On the right side of a tilting cooking head, one shaft has to carry the head and also take the hand lever that tips and locks it.

Measured outward along the tilt axis from the head's outer wall:
- The wall is 4.5 mm thick, with a 30.2 mm hole and four 6.6 mm holes on a 48 mm circle, at 45° to the lever.
- A thrust washer 30 × 44 × 2 mm runs against a fixed face at 9 mm; allow 0.3 mm of end play.
- A bronze bush with a 30.04 mm bore lies at 27.5 to 37.5 mm.
- The lever, 14 mm in diameter and ground to 13.95 mm where it enters the shaft, crosses the axis at 52.5 mm. It has a 6.1 mm cross hole on the axis.
- A cover rests on the shaft's end at 67.5 mm, held by one M6 screw on the axis.
- Worst load: 60 N·m about the axis. The lock grips the lever 33.5 mm from the axis.

Yearly need: 400.

The load comes in through the lever. 60 N·m at 33.5 mm is 1.8 kN, acting 20 mm beyond the middle of the bush. That bends the shaft by 36 N·m, or 14 MPa in a 29.85 mm journal. Strength is easy. The bush sets the diameter, and the lever's 14 mm hole still leaves about 8 mm on each side.

I turn it from 304 in one piece. A 4.5 mm long spigot centres it in the wall. The flange is 64 mm across and 6.7 mm thick, which with the 2 mm washer leaves the 0.3 mm of play. Four M6 threads go right through the flange, so the screws come from inside the head. The thrust washer reaches 1 mm over these threads, so no screw may stand proud of the flange. With a 0.7 mm lock washer under its head, an M6 × 12 would do so by 0.1 mm, so I fit M6 × 10, which still has 4.8 mm of thread.

The cross hole is reamed to 14 mm, so the lever can be pushed in and drawn out again. An M6 thread runs from the end of the shaft into that hole. The cover's screw can then reach into the lever's own cross hole, and one screw holds the cover, pins the lever and keeps it from turning.

The part in OpenSCAD (millimetres):

```openscad
// Lock shaft. The lever is pushed through its reamed cross hole; the cover's screw pins the lever and keeps it from turning.

$fn = 96;
eps = 0.01;

STOUT = 1.5;
PLATE = 3;
UPRIGHT_OUT = 240;
BOSS_D = 64;
BOSS_IN = 214;
BOSS_OUT = UPRIGHT_OUT + 0.5;  // outer face of the fixed boss that holds the bush; like HEAD_X, from the machine's middle
JOURNAL = 30;
JOURNAL_PLAY = 0.15;
BUSH_FLANGE = [40, 2];
END_PLAY = 0.3;
STUB_PCD = 48;
INDEX_LONG = 36;
SLOT_Z = 17;
LEVER_D = 14;
LEVER_X = BOSS_OUT + SLOT_Z;
COVER_T = 4;
HEAD_X = 205;

STUB_FLANGE = BOSS_IN - BUSH_FLANGE[1] - END_PLAY - HEAD_X;
STUB_LEVER = LEVER_X - HEAD_X;
STUB_TIP = BOSS_OUT + INDEX_LONG - COVER_T - HEAD_X;

back = -STOUT - PLATE;

// Spigot and flange, up to the journal.
function stub_root() =
    let (r = JOURNAL / 2 - 0.03)
    [
        [r - 0.5, back],
        [r, back + 0.5],
        [r, 0],
        [BOSS_D / 2 - 0.5, 0],
        [BOSS_D / 2, 0.5],
        [BOSS_D / 2, STUB_FLANGE - 0.5],
        [BOSS_D / 2 - 0.5, STUB_FLANGE],
        [(JOURNAL - JOURNAL_PLAY) / 2, STUB_FLANGE]
    ];

module shaft() {
    r = (JOURNAL - JOURNAL_PLAY) / 2;
    rotate_extrude()
        polygon(concat(
            [[0, back]],
            stub_root(),
            [[r, STUB_TIP - 0.8], [r - 0.8, STUB_TIP], [0, STUB_TIP]]
        ));
}

difference() {
    shaft();

    // M6, for screws M6 x 10: they end 1.9 inside the flange, clear of the thrust washer
    for (a = [45 : 90 : 315])
        rotate(a)
            translate([STUB_PCD / 2, 0, -eps])
                cylinder(r = 3, h = STUB_FLANGE + 2 * eps);

    // screw that pins the lever
    translate([0, 0, STUB_LEVER])
        cylinder(r = 3, h = STUB_TIP - STUB_LEVER + eps);

    // cross hole for the lever
    translate([0, 0, STUB_LEVER])
        rotate([0, 90, 0])
            cylinder(d = LEVER_D, h = JOURNAL + 2, center = true);
}
```
